This frame stands across the fuselage of a survey drone, between the battery and the electronics bay. Heights are above the ground, and widths are about the centreline.

- The fuselage inside is an oval about 192 mm wide, from 152 to 348 mm high. The frame is bonded to it.
- An electronics shelf ends here in a tab 128 mm wide, its underside at 262. At 4 g it puts about 60 N on the frame. Leads run above the shelf.
- The battery tray ends in a tongue 40 mm wide and 4 mm thick, its underside at 174.
- Two foam pads, 16 mm wide and 40 mm high, press on the battery's end. They are centred 31 mm either side, at height 200.
- A twisted pair of 5.5 mm battery leads passes on the port side, 55 mm out, at about 195. A 4 mm lead passes on the centreline at 324.
- Cooling air must get through.
- 24 a year.

Everything here is a flat outline with holes, so the frame is cut by laser from 4 mm aircraft plywood. It is light, bonds well to the skin and needs no tooling. The outline stands 0.12 mm off the fuselage wall for the glue.

The shelf's tab rests on the lower edge of an opening 134 mm wide and 52 mm high, which also passes the leads. Below it, a 46 mm opening takes the tray's tongue, and two 38 x 60 mm openings beside that pass the battery leads and the air.

The three lower openings are placed to leave two upright posts, each 16 mm wide and centred 31 mm out. The foam pads fit exactly on these posts, and the same posts carry the shelf's load down to the belly. A strip 16 mm deep joins them under the shelf. The centreline lead has a small opening of its own at the top.

The model, in FreeCAD:

```python
"""Main bulkhead, lying flat: x runs to port, y up from the ground, and z forward from the rear face.

In the fuselage's rows and sections, y runs aft from the nose and z up from the ground.
"""

import math

import FreeCAD as App
import Part
from FreeCAD import Vector

POD = [(0, 7, 224, 238, 231, 2, 2), (10, 17, 216, 250, 232, 2, 2.1), (30, 31, 204, 266, 233, 2.1, 2.3), (70, 51, 186, 287, 234, 2.2, 2.5),
       (130, 71, 169, 308, 236, 2.3, 2.6), (210, 87, 159, 326, 239, 2.4, 2.6), (310, 96, 154, 341, 242, 2.5, 2.6), (420, 98, 151, 349, 244, 2.6, 2.7),
       (540, 96, 151, 349, 245, 2.7, 2.8), (660, 89, 152, 342, 246, 2.7, 2.8), (740, 77, 157, 331, 248, 2.6, 2.7), (795, 60, 187, 318, 255, 2.4, 2.4),
       (835, 45, 214, 307, 262, 2.2, 2.2), (866, 34, 232, 300, 266, 2, 2)]
POD_WALL = 1.4


def between(rows, at):
    """The row at `at`, on curves that pass through the given rows and never overshoot them."""
    k = min(max(sum(r[0] <= at for r in rows) - 1, 0), len(rows) - 2)
    step = rows[k + 1][0] - rows[k][0]
    t = (at - rows[k][0]) / step

    def slope(j, i):
        sides = [((rows[n + 1][i] - rows[n][i]) / (rows[n + 1][0] - rows[n][0]), rows[n + 1][0] - rows[n][0]) for n in (j - 1, j) if 0 <= n < len(rows) - 1]
        (p, a), (q, b) = sides[0], sides[-1]
        return 3 * (a + b) / ((a + 2 * b) / p + (2 * a + b) / q) if p * q > 0 else 0

    return [(1 + 2 * t) * (1 - t) ** 2 * rows[k][i] + t * t * (3 - 2 * t) * rows[k + 1][i] + step * t * (1 - t) * ((1 - t) * slope(k, i) - t * slope(k + 1, i))
            for i in range(1, len(rows[0]))]


def oval(rows, y, wall=0.0):
    """The fuselage's row at y, `wall` under its skin."""
    here, ahead, behind = between(rows, y), between(rows, y - 0.5), between(rows, y + 0.5)
    return [v + way * wall * math.hypot(1, b - a) for v, a, b, way in zip(here, ahead, behind, (-1, 1, -1, 0, 0, 0))]


def oval_points(row, count=28):
    """(x, z) round a section, from low on the port side."""
    half, belly, back, mid, above, below = row
    points = []
    for k in range(count):
        turn = (k - 3) * math.tau / count
        c, s = math.cos(turn), math.sin(turn)
        power, high = (above, back - mid) if s > 0 else (below, mid - belly)
        r = (abs(c) ** power + abs(s) ** power) ** (-1 / power)
        points.append((half * r * c, mid + high * r * s))
    return points


PLY = 4
BULKHEAD_Y = (416, 470, 698)
TRAY_Z = 174
SHELF_Z = 262
SHELF_TAB = 64
y = BULKHEAD_Y[1]
openings = [(0, SHELF_Z, 2 * SHELF_TAB + 6, 52, 3), (0, TRAY_Z, 46, 72, 3), (58, 186, 38, 60, 12), (-58, 186, 38, 60, 12), (0, 320, 18, 9, 4)]

front, back = oval(POD, y, POD_WALL + 0.12), oval(POD, y + PLY, POD_WALL + 0.12)
points = oval_points(min(front, back, key=lambda row: row[2] - row[1]))
outline = Part.BSplineCurve()
outline.interpolate(Points=[Vector(x, z, 0) for x, z in points], PeriodicFlag=True)
part = Part.Face(Part.Wire([outline.toShape()])).extrude(Vector(0, 0, PLY))

for x, z, width, height, corner in openings:
    opening = Part.makeBox(width, height, PLY + 2, Vector(x - width / 2, z, -1))
    upright = [e for e in opening.Edges if e.BoundBox.ZLength > PLY]
    part = part.cut(opening.makeFillet(corner, upright))

result = part
Part.show(result)
```
